The control face of a hand-held water outlet needs a stiff plate between its printed key foil and its circuit board. Users look through it at a display and two lamps.

Datum: mid-width, and the top edge of the case's face. The recess for it starts 4.7 mm down and is about 116 mm long and 2 mm deep. It is 63.6 wide at the top and again at mid-length, and 48.6 at the lower end; each side is one shallow arc through these points. The lower wall leans out 30° for the mould. An opening in the recess's floor lets the board through and leaves a ledge to which the plate is glued, about 2.5 mm wide at the sides and lower end and 9.5 at the top. The foil on top is 0.3 mm thick and, apart from its keys, must not stand proud.

The board's front lies 6.9 mm below the face, with screw holes at x ±22, 60 down, and x ±15, 109 down. Its 2.2 mm tapping screws reach 4.9 mm past it. Keys on the foil are 12 mm wide at x ±9, 76.5 down, and x ±17.5, 93.5 down, and 16 mm wide at x 0, 101.5 down. Each is embossed 0.5 mm high and moves 0.25 mm under up to 4 N. The switches on the board are 7 mm high. The display is centred 37.5 down, and the lamps are at x ±8.7, 61 down. Splashes; 2,000 a year.

Since people look through it, the plate itself can be the window. Moulded in clear polycarbonate, it covers display and lamps without a separate pane or another joint to seal.

It is 1.6 mm thick. With the foil on top, the stack ends 0.1 mm below the case's face. The outline leaves 0.3 mm to the recess all round at its floor. At the lower end, where the wall leans out, the gap grows to 1.5 mm at the case's face.

Under each key is a hole 2 mm wider than the key, so the foil can flex while the switch below is pressed. Between the closest holes about 3 mm of plate remains, which still carries the foil.

Four bosses on the back, 4.8 mm across and 4.9 mm long, set the board at its distance, so the switch buttons end right under the keys. Their 1.9 mm pilot holes run 0.6 mm into the plate and leave 1 mm closed. No screw hole opens toward the wet side.

CAD program (OpenSCAD, mm):

```openscad
// Keypad panel. It is clear, and so is the window for display and lamps; the foil shuts its five holes.

$fn = 96;
eps = 0.01;

SIDES = [-1, 1];
// on the face, from its upper edge
PANEL_TOP = -5;
PANEL_END = -120;
PANEL_HALF = [31.5, 31.5, 24];  // at the top, the middle and the end
PANEL_T = 1.6;
PANEL_SUNK = 0.4;
PANEL_R = 4;
KEYS = [for (p = [[9, -76.5], [17.5, -93.5]], s = SIDES) [s * p.x, p.y]];
KEY_D = 12;
DRAW_KEY = [0, -101.5];
DRAW_KEY_D = 16;
EMBOSS = 0.5;
SWITCH_H = 7;
PCB = 1.6;
FACE_KEYS = [for (at = KEYS) [at, KEY_D], [DRAW_KEY, DRAW_KEY_D]];
KEY_Z = EMBOSS - PANEL_SUNK;
KEYBOARD_Z = KEY_Z - SWITCH_H - PCB;
KEYBOARD_SCREWS = [for (p = [[22, -60], [15, -109]], s = SIDES) [s * p.x, p.y]];

under = -PANEL_SUNK - PANEL_T;
board = KEYBOARD_Z + PCB;

// Centre of the circle through three points.
function arc_centre(a, b, c) =
    let (d = 2 * (a.x * (b.y - c.y) + b.x * (c.y - a.y) + c.x * (a.y - b.y)))
    [(a * a * (b.y - c.y) + b * b * (c.y - a.y) + c * c * (a.y - b.y)) / d,
     (a * a * (c.x - b.x) + b * b * (a.x - c.x) + c * c * (b.x - a.x)) / d];

// Shallow arc from a through b to c, on the right of its centre.
function arc_points(a, b, c, steps = 48) =
    let (m = arc_centre(a, b, c),
         r = norm(a - m),
         from = atan2(a.y - m.y, a.x - m.x),
         to = atan2(c.y - m.y, c.x - m.x))
    [for (i = [0:steps])
        let (t = from + (to - from) * i / steps)
        m + r * [cos(t), sin(t)]];

// A round peg or hole, which narrows upwards by its draft; it starts eps below its foot.
module peg(d, length, draft = 0) {
    translate([0, 0, -eps])
        cylinder(r1 = d / 2 + eps * tan(draft), r2 = d / 2 - length * tan(draft), h = length + eps);
}

module panel_outline() {
    side = arc_points([PANEL_HALF[0], PANEL_TOP],
                      [PANEL_HALF[1], (PANEL_TOP + PANEL_END) / 2],
                      [PANEL_HALF[2], PANEL_END]);
    offset(r = PANEL_R) offset(delta = -PANEL_R)
        polygon(concat(side, [for (i = [len(side) - 1:-1:0]) [-side[i].x, side[i].y]]));
}

module panel() {
    difference() {
        union() {
            translate([0, 0, under])
                linear_extrude(PANEL_T)
                    difference() {
                        panel_outline();
                        for (key = FACE_KEYS)
                            translate(key[0]) circle(d = key[1] + 2);
                    }
            for (at = KEYBOARD_SCREWS)
                translate([at.x, at.y, under])
                    mirror([0, 0, 1]) peg(4.8, under - board, 1);
        }
        for (at = KEYBOARD_SCREWS)
            translate([at.x, at.y, board])
                peg(1.9, under - board + 0.6, 0.6);
    }
}

panel();
```
